Between the spinning blade rows of a turbomolecular pump stand fixed rows that hand the gas down to the next. I need half of such a row; two halves slide in from opposite sides.

Take the half's underside as z = 0. The rotor row below ends at z −1.2 and the one above starts at z 5.8. Between them the rotor hub is 100 mm across. Rotor blades reach 148 mm, lean 16 to 20° from flat and move with their upper edge leading. Keep at least 1 mm from everything that turns.

Spacer rings of 150 mm bore pinch the half's rim from above and below, inside a skirt of 157 mm bore. It works in high vacuum, warm, with hardly any gas load. There are three such rows in a pump, so we need 9,000 halves a year.

Nine thousand flat halves a year pay for a progressive die, so the whole part comes from one 0.5 mm sheet of 304 stainless, which gives off little gas in vacuum.

Each half has 15 blades. A 0.8 mm slit frees each on three sides, and it is bent up 19° from a 2 mm spoke, leaning against the rotor's blades. The split leaves only 0.95 mm of the spoke at each end of the half, and one of these two carries a blade. No blade has to be joined on. At their outer ends they rise 4.6 mm above the underside, which leaves 1.2 mm below the next rotor row.

The inner edge is 102 mm across, 1 mm a side off the hub. The outer edge is 156.9 mm, so it drops into the skirt with 0.05 mm a side. The openings stop just inside the spacers' 150 mm bore, which leaves an unbroken rim for them to pinch. Each half stops 0.05 mm short of the centre line, so that the pair never jams.

CAD program (CadQuery, mm):

```python
"""Fine stator. Half a stator row: each blade is cut free on three sides and bent up from its spoke, against the rotor's lean."""

import math
import cadquery as cq

WIDE_PLAY = 0.05
SHEET_T, SPOKE_W, SLIT_W, BEND_R, BEND_K = 0.5, 2, 0.8, 0.5, 0.38  # stator sheet
WINDOW_R = 73.5
SPLIT = 0.05
SKIRT_R = 78.5
NEST_R = SKIRT_R - WIDE_PLAY
STATORS = {"fine": (50, 15, 19), "middle": (42, 15, 28), "coarse": (36, 15, 38)}  # rotor hub radius, blades a half, angle


def stator_window(kind, inset=0):
    """The opening beside the spoke that lies along x; inset by a slit, it is the blade before bending."""
    hub_r, count, _ = STATORS[kind]
    step = math.pi / count
    x0, x1 = hub_r + 3.5 + inset, WINDOW_R - inset
    return [(x0, -SPOKE_W / 2), *[(x, SPOKE_W / 2 / math.cos(step) - x * math.tan(step) + inset) for x in (x0, x1)], (x1, -SPOKE_W / 2)]


def bend_length(kind):
    return math.radians(STATORS[kind][2]) * (BEND_R + BEND_K * SHEET_T)


def half_ring(outer, inner, height):
    half = cq.Workplane("XY", origin=(0, SPLIT, 0)).box(2 * outer + 2, outer + 1, height, centered=(True, False, False))
    return cq.Workplane("XY").circle(outer).circle(inner).extrude(height).intersect(half)


kind = "fine"

hub_r, count, angle = STATORS[kind]
(x0, root), (_, y0), (x1, y1), _ = stator_window(kind, SLIT_W)
hinge_z = SHEET_T + BEND_R
bend = (
    cq.Workplane("XZ", origin=(0, root, 0))
    .moveTo((x0 + x1) / 2, SHEET_T / 2)
    .rect(x1 - x0, SHEET_T)
    .revolve(angle, (0, hinge_z, 0), (-1, hinge_z, 0))
)
flat = (
    cq.Workplane("XY")
    .polyline([(x0, root), (x0, y0 + bend_length(kind)), (x1, y1 + bend_length(kind)), (x1, root)])
    .close()
    .extrude(SHEET_T)
    .rotate((0, root, hinge_z), (-1, root, hinge_z), angle)
)
blade = bend.union(flat)
window = cq.Workplane("XY").polyline(stator_window(kind)).close().extrude(SHEET_T)

spokes = [180 * (k + 1) / count for k in range(count)]
stator = half_ring(NEST_R, hub_r + 1, SHEET_T)
for spoke in spokes:
    stator = stator.cut(window.rotate((0, 0, 0), (0, 0, 1), spoke))
for spoke in spokes:
    stator = stator.union(blade.rotate((0, 0, 0), (0, 0, 1), spoke))

result = stator
```
